- Carries a servo's torque, 2.16 N m at stall, from the last pinion to the control arm.
- Datum: inner-ring seat of the lower bearing, heights upward. Bearings 6 x 10 x 2.5: the lower, at 0 to 2.5, sits on a fixed stub inside this part; the upper, at 8 to 10.5, is in the cover.
- Pinion: 9 teeth, module 0.6, 20°, shift +0.4, centre distance 10.8, heights 0 to 5.6.
- Room: radius 8.64. Above 5.6 a wheel comes within 3.56 of the axis.
- An O-ring, 6 x 1, runs on the shaft just above the upper bearing.
- Arm: standard 25-tooth spline, 5.9 over tips and 5.3 at roots, heights 13.1 to 17.1, tapped M3 6.5 deep.
- Potentiometer shaft from below: split, 3 mm, flat 1 from the axis facing +x at mid-travel, ending at 4.8.
- Stop block on the case: 44° wide about +x, heights -2 to -0.3. Travel 276°.
- 200,000 a year.

Gear, shaft, spline, socket and stop are one piece, so no joint between them can slip. It is phosphor bronze, turned from both ends, hobbed, milled at the lug and broached at socket and spline.

Twenty-seven teeth reach 8.46 mm; one more would touch the wall. The face is 5.2 wide, which keeps the roots near 300 MPa at stall. The spline's root section round the M3 thread sees about 82 MPa in torsion.

The lower bearing presses into a 9.99 pocket inside the gear, which saves height. The upper slides on a 5.99 journal against a 6.6 shoulder. A long chamfer on the spline's end leads the O-ring and arm on.

The D socket's flat is 0.04 tighter than the shaft's, so the split end springs in without play. A 1 mm deeper pilot takes the broach's chips.

A 40° lug, 1.7 deep, leaves 360 - 44 - 40 = 276°. Stall shears it at about 58 MPa.

The part in CadQuery (millimetres):

```python
"""Output gear. Gear, shaft and spline in one; z = 0 is the gear's underside."""

from math import acos, cos, degrees, pi, radians, sin, tan
import cadquery as cq

PRESSURE_ANGLE = 20
SHIFT = 0.4

OUTPUT, OUTPUT_Z = (0.6, 27, -SHIFT, 0.025), (29.9, 35.1)  # module, count, shift, backlash
SPLINE_TEETH, SPLINE_D, SPLINE_ROOT, SPLINE_FLAT, SPLINE_L = 25, 5.9, 5.3, 0.09, 4  # standard 25T servo spline with vee teeth, tapped M3
SPLINE_LEAD, LEAD_IN, CENTRE_THREAD, CENTRE_DEPTH = 0.8, 0.4, 3, 6.5
BEARING_BORE = 6
BEARING_D = 10
BEARING_W = 2.5
UPPER_BEARING_Z = 37.9
BEARING_FIT = 0.01
JOURNAL_D = BEARING_BORE - BEARING_FIT
SHOULDER_D, RELIEF_D, RELIEF_H = 6.6, 8, 0.3
KEY_FLAT = 1
KEY_GRIP = 0.04
SOCKET_PILOT = 2.4
SOCKET_DEPTH = 2.2
CHIP_ROOM = 1
LUG_ANGLE = 40
LUG_R = (5.2, 6.7)
LUG_H = 1.7
POT_SHAFT_D = 3
HORN_Z = 43


def polar(r, angle):
    return r * cos(radians(angle)), r * sin(radians(angle))


SOCKET_X, SOCKET_Z = (KEY_FLAT - KEY_GRIP - POT_SHAFT_D / 2) / 2, OUTPUT_Z[0] + BEARING_W + RELIEF_H


def tooth_outline(module, count, shift, backlash):
    """Involute teeth, one of them centred on +x."""
    pitch_r = module * count / 2
    tip_r = pitch_r + module * (1 + shift)
    root_r = tip_r - 2.25 * module
    pressure, pitch = radians(PRESSURE_ANGLE), 360 / count
    base_r = pitch_r * cos(pressure)

    def half(r):
        roll = acos(min(base_r / r, 1))
        thick = pi / 2 + 2 * shift * tan(pressure) - backlash / module
        return degrees(thick / count + tan(pressure) - pressure - tan(roll) + roll)

    radii = [base_r + (tip_r - base_r) * (k / 4) ** 1.5 for k in range(5)]
    foot = half(base_r)
    plan = cq.Workplane("XY").moveTo(*polar(root_r, -foot))
    for k in range(count):
        middle = k * pitch
        rising = [polar(r, middle - half(r)) for r in radii]
        falling = [polar(r, middle + half(r)) for r in reversed(radii)]
        plan = (
            plan.lineTo(*rising[0])
            .spline(rising[1:], includeCurrent=True)
            .threePointArc(polar(tip_r, middle), falling[0])
            .spline(falling[1:], includeCurrent=True)
            .lineTo(*polar(root_r, middle + foot))
            .threePointArc(polar(root_r, middle + pitch / 2), polar(root_r, middle + pitch - foot))
        )
    return plan.close()


def spline_outline():
    """Vee teeth with a flat at tip and root, one of them centred on +x."""
    pitch, tip_r, root_r = 360 / SPLINE_TEETH, SPLINE_D / 2, SPLINE_ROOT / 2
    tip, root = degrees(SPLINE_FLAT / SPLINE_D), pitch / 2 - degrees(SPLINE_FLAT / SPLINE_ROOT)
    tooth = (root_r, -root), (tip_r, -tip), (tip_r, tip), (root_r, root)
    points = [polar(r, k * pitch + angle) for k in range(SPLINE_TEETH) for r, angle in tooth]
    return cq.Workplane("XY").polyline(points).close()


def socket_plan():
    """A D, which takes the potentiometer's shaft in one position only."""
    r = POT_SHAFT_D / 2
    corner = degrees(acos((KEY_FLAT - KEY_GRIP) / r))
    return cq.Workplane("XY").moveTo(*polar(r, -corner)).threePointArc((-r, 0), polar(r, corner)).close()


z = OUTPUT_Z[0]

# leads the O-ring and the horn on
lead_r = SPLINE_D / 2 - SPLINE_LEAD
lead = cq.Workplane(obj=cq.Solid.makeCone(lead_r + SPLINE_L, lead_r, SPLINE_L))
spline = spline_outline().extrude(SPLINE_L).intersect(lead)

# shoulder and journal
shaft = (
    cq.Workplane("XZ")
    .polyline([
        (0, 0),
        (SHOULDER_D / 2, 0),
        (SHOULDER_D / 2, UPPER_BEARING_Z - z),
        (JOURNAL_D / 2, UPPER_BEARING_Z - z),
        (JOURNAL_D / 2, HORN_Z - z - LEAD_IN),
        (SPLINE_D / 2, HORN_Z - z),
        (0, HORN_Z - z),
    ])
    .close()
    .revolve(360, (0, 0), (0, 1))
)

# stop lug
lug = (
    cq.Workplane("XY")
    .moveTo(*polar(LUG_R[0], 180 - LUG_ANGLE / 2))
    .threePointArc((-LUG_R[0], 0), polar(LUG_R[0], 180 + LUG_ANGLE / 2))
    .lineTo(*polar(LUG_R[1], 180 + LUG_ANGLE / 2))
    .threePointArc((-LUG_R[1], 0), polar(LUG_R[1], 180 - LUG_ANGLE / 2))
    .close()
    .extrude(-LUG_H)
)

gear = (
    tooth_outline(*OUTPUT)
    .extrude(OUTPUT_Z[1] - z)
    .union(shaft)
    .union(spline.translate((0, 0, HORN_Z - z)))
    .union(lug)
)
for d, h in (BEARING_D - BEARING_FIT, BEARING_W), (RELIEF_D, SOCKET_Z - z):
    gear = gear.cut(cq.Workplane("XY").circle(d / 2).extrude(h))

pilot = (
    cq.Workplane("XY")
    .center(SOCKET_X, 0)
    .circle(SOCKET_PILOT / 2)
    .extrude(SOCKET_Z - z + SOCKET_DEPTH + CHIP_ROOM)
)
gear = gear.cut(socket_plan().extrude(SOCKET_Z - z + SOCKET_DEPTH)).cut(pilot)

result = gear.faces(">Z").workplane(origin=(0, 0, 0)).hole(CENTRE_THREAD, CENTRE_DEPTH)
```
